- Fills the gap between a crank's eccentric and the tapered bearing cone next to it, and stops the eccentric's roller set from creeping out. It turns with the crank.
- Datum: the eccentric's end face and the shaft's axis. The cone's face is 1 mm away; it is 12 mm in bore and 16.8 mm across.
- The shaft there is 12.006 mm, with a corner radius of up to 0.2 mm at the eccentric.
- The roller cage lies between 8.25 and 10.25 mm from the eccentric's centre, which is 0.9 mm off the axis.
- A disc with a 22 mm bore runs on those rollers; it must not be rubbed.
- Light end thrust, grease, 780 r/min.
- 20,000 a year.

This is a flat ring whose thickness is given, so what remains is to choose its two diameters and a surface that the roller cage won't wear. Hardened spring-steel strip gives the surface and an even 1 mm thickness. At 20,000 a year blanking is the cheap way, with tumbling to take off the burr.

The bore is 12.5 mm. That leaves 0.25 mm a side on the shaft, which clears the corner radius by 0.05 mm while the washer is centred. But nothing centres it: slid over against the shaft, a sharp bore edge would ride on the radius, which reaches 0.2 mm out, and the washer would tip. So both edges of the bore have a 0.25 mm chamfer, cut after blanking and before tumbling; the washer then clears the radius wherever it lies, either way up.

The outside is 19.6 mm, between two limits. On the throw side the roller cage starts 9.15 mm from the shaft's axis, so a radius of 9.8 mm still covers 0.65 mm of it. On the other side the disc's bore comes in to 10.1 mm, and the washer, when centred, stays 0.3 mm inside it. Slid over by the full 0.25 mm, on these sizes it still stays 0.05 mm inside the disc's bore, or still covers 0.4 mm of the cage.

CAD program (build123d, mm):

```python
"""Thrust washer."""

from build123d import *

WASHER_D, WASHER_BORE, WASHER_T = 19.6, 12.5, 1
BORE_CHAMFER = 0.25  # clears the 0.2 radius at the crank's shoulder, even with the washer against the shaft
d = WASHER_D
bore = WASHER_BORE
height = WASHER_T

with BuildPart() as ring:
    with BuildSketch():
        Circle(d / 2)
        Circle(bore / 2, mode=Mode.SUBTRACT)
    extrude(amount=height)
    # Both edges of the bore, so that the washer fits either way up
    chamfer([e for e in ring.edges().filter_by(GeomType.CIRCLE) if abs(2 * e.radius - bore) < 1e-3], BORE_CHAMFER)

result = ring.part
```
